This ring joins a spindle's motor housing to the release cylinder above and holds three M8 x 1 sensors, 54 mm long; heights count from the housing's top face, which has a 136 mm bore and six M5 threads on radius 76.5. It carries a steel bearing guide, 97.1 mm across and shrunk in up to 8 high, where the guide's 99.6 collar, 3 thick, rests on the ring. It takes a 4 mm pin on radius 64 that ends 5 below the face and stands in the housing's cooling sleeve, whose top is 10 below the face, and receives the cylinder at 49 high, with a 137.88 spigot 2 long and four M5 tie screws on radius 76.5. The sensors look at a 48 mm nut with 0.5 mm gap, its lower edge starting at 33.5 and sinking 10.5, and must switch after 1.5, 4.5 and 10 mm; an 8.3 mm bundle of leads rises to radius 65, sealing air passes on radius 74, and releasing a tool pulls with 5 kN.

Three switching points fix three heights: sensor centres at 32, 29 and 23.5. They stand at different angles, between the screws. Each has a 24 mm round window cut in to radius 60, which gives the lock nut a flat seat, leaves 10 mm of thread and keeps the sensor's end inside the 165 rim.

6061 is turned, then milled. The 135.98 spigot centres the ring in the housing. The 97 bore ends at a shoulder for the steel guide. Spigot and seat keep grinding stock until the guide is shrunk in, because that moves them.

Six M5 screws in rim notches share the 5 kN, 830 N each or about 59 MPa. Four tapped holes in the top take the tie screws, and a 138 recess the cylinder's spigot.

The leads climb an 11 mm drilling, then a slot that lets them step out to radius 65. Sealing air has its own 3 mm drilling, with an O-ring seat on top.

The model, in CadQuery:

```python
"""Sensor ring. Heights count from the spindle's nose face; the housing's top face is at 306."""

from math import cos, radians, sin

import cadquery as cq

EDGE = 0.5  # break on turned edges
SNUG = 0.02
GAP = 0.3  # at a face that must not bear before its neighbour

HOUSING_TOP = 306
JACKET_D = 136
SLEEVE_TOP = 296
PIN_AT = (-64, 0, SLEEVE_TOP)
STROKE = 10.5
RESERVE = 3
TARGET_Z = 339.5
BARREL_D = 165
RING_TOP = 355
SCREW_R, NOTCH_W, RING_NOTCH_Z = 76.5, 10.5, 347
RING_ANGLES = range(30, 360, 60)
TIE_ANGLES = (60, 120, 232.5, 300)
TIE_D, TIE_PITCH, TIE_DEPTH = 5, 0.8, 13
WINDOW_D, WINDOW_FLOOR_R = 24, 60
WINDOWS = [(285, TARGET_Z - RESERVE / 2), (249, TARGET_Z - 1.5 * RESERVE), (105, TARGET_Z - STROKE + 0.5)]  # angle, height: not empty, not seated, released
CHAMBER_D = 100
SPIGOT_D = 138
HUB_D = 97
HUB_TOP = 314
DUCT_ANGLE = 200
DUCT_R = 74
DUCT_D = 3
DUCT_SEAL = 4
FACE_CORD = 1.5
FACE_GROOVE = 1.2
LEAD_X = 65
RING_LEAD_X = 56.5
LEAD_D = 11
LEAD_SLOT_Z = 330


def polar(r, angle, z=0):
    return (r * cos(radians(angle)), r * sin(radians(angle)), z)


def circle_of(r, angles):
    return [polar(r, a) for a in angles]


def drill(places, z, d, depth):
    """Round cutters from height z; a negative depth goes down."""
    return cq.Workplane("XY", origin=(0, 0, z)).pushPoints(places).circle(d / 2).extrude(depth)


# turned body, its square outer corners chamfered, except at the narrow shoulder for the guide
bottom = SLEEVE_TOP + GAP
jacket_r = (JACKET_D - SNUG) / 2
barrel_r, hub_r, chamber_r, spigot_r = BARREL_D / 2, HUB_D / 2, CHAMBER_D / 2, SPIGOT_D / 2
spigot_z = RING_TOP - 4
ring = (
    cq.Workplane("XZ")
    .polyline([
        (jacket_r - EDGE, bottom),
        (jacket_r, bottom + EDGE),
        (jacket_r, HOUSING_TOP),
        (barrel_r - EDGE, HOUSING_TOP),
        (barrel_r, HOUSING_TOP + EDGE),
        (barrel_r, RING_TOP - EDGE),
        (barrel_r - EDGE, RING_TOP),
        (spigot_r + EDGE, RING_TOP),
        (spigot_r, RING_TOP - EDGE),
        (spigot_r, spigot_z),
        (chamber_r + EDGE, spigot_z),
        (chamber_r, spigot_z - EDGE),
        (chamber_r, HUB_TOP),
        (hub_r, HUB_TOP),
        (hub_r, bottom + EDGE),
        (hub_r + EDGE, bottom),
    ])
    .close()
    .revolve(360, (0, 0, 0), (0, 1, 0))
)

# notches
notch_end = BARREL_D / 2 + 8
notches = (
    cq.Workplane("XY", origin=(0, 0, RING_NOTCH_Z))
    .polarArray((SCREW_R + notch_end) / 2, RING_ANGLES[0], 360, len(RING_ANGLES))
    .slot2D(notch_end - SCREW_R + NOTCH_W, NOTCH_W)
    .extrude(RING_TOP - RING_NOTCH_Z)
)
ring = ring.cut(notches)

# lead slot
lead_start = CHAMBER_D / 2 - 8
lead_slot = (
    cq.Workplane("XY", origin=(0, 0, LEAD_SLOT_Z))
    .center((lead_start + LEAD_X) / 2, 0)
    .slot2D(LEAD_X - lead_start + LEAD_D + 1, LEAD_D + 1)
    .extrude(RING_TOP - LEAD_SLOT_Z)
)
ring = ring.cut(lead_slot)

# ring screws
ring = ring.cut(drill(circle_of(SCREW_R, RING_ANGLES), RING_NOTCH_Z, 5.5, HOUSING_TOP - RING_NOTCH_Z))

# tie screws; a blind thread has three pitches of core hole under it
tie_screws = circle_of(SCREW_R, TIE_ANGLES)
ring = ring.cut(drill(tie_screws, RING_TOP, TIE_D, -TIE_DEPTH))
ring = ring.cut(drill(tie_screws, RING_TOP, TIE_D - TIE_PITCH, -(TIE_DEPTH + 3 * TIE_PITCH)))

# sealing air, with the counterbore for an O-ring between two faces
duct = [polar(DUCT_R, DUCT_ANGLE)]
ring = ring.cut(drill(duct, RING_TOP, DUCT_D, HOUSING_TOP - RING_TOP))
ring = ring.cut(drill(duct, RING_TOP, DUCT_SEAL + 2 * FACE_CORD, -FACE_GROOVE))

# motor leads
ring = ring.cut(drill([(RING_LEAD_X, 0)], LEAD_SLOT_Z, LEAD_D, SLEEVE_TOP - LEAD_SLOT_Z))

# torque pin
ring = ring.cut(drill([PIN_AT[:2]], PIN_AT[2], 4.1, 7))

# sensor windows
for angle, z in WINDOWS:
    plane = cq.Plane(origin=polar(BARREL_D / 2, angle, z), xDir=(0, 0, 1), normal=polar(1, angle))
    bore = cq.Workplane(plane).circle(8 / 2).extrude(-((BARREL_D - CHAMBER_D) / 2 + 1))
    window = cq.Workplane(plane).circle(WINDOW_D / 2).extrude(-(BARREL_D / 2 - WINDOW_FLOOR_R))
    ring = ring.cut(bore).cut(window)

result = ring
```
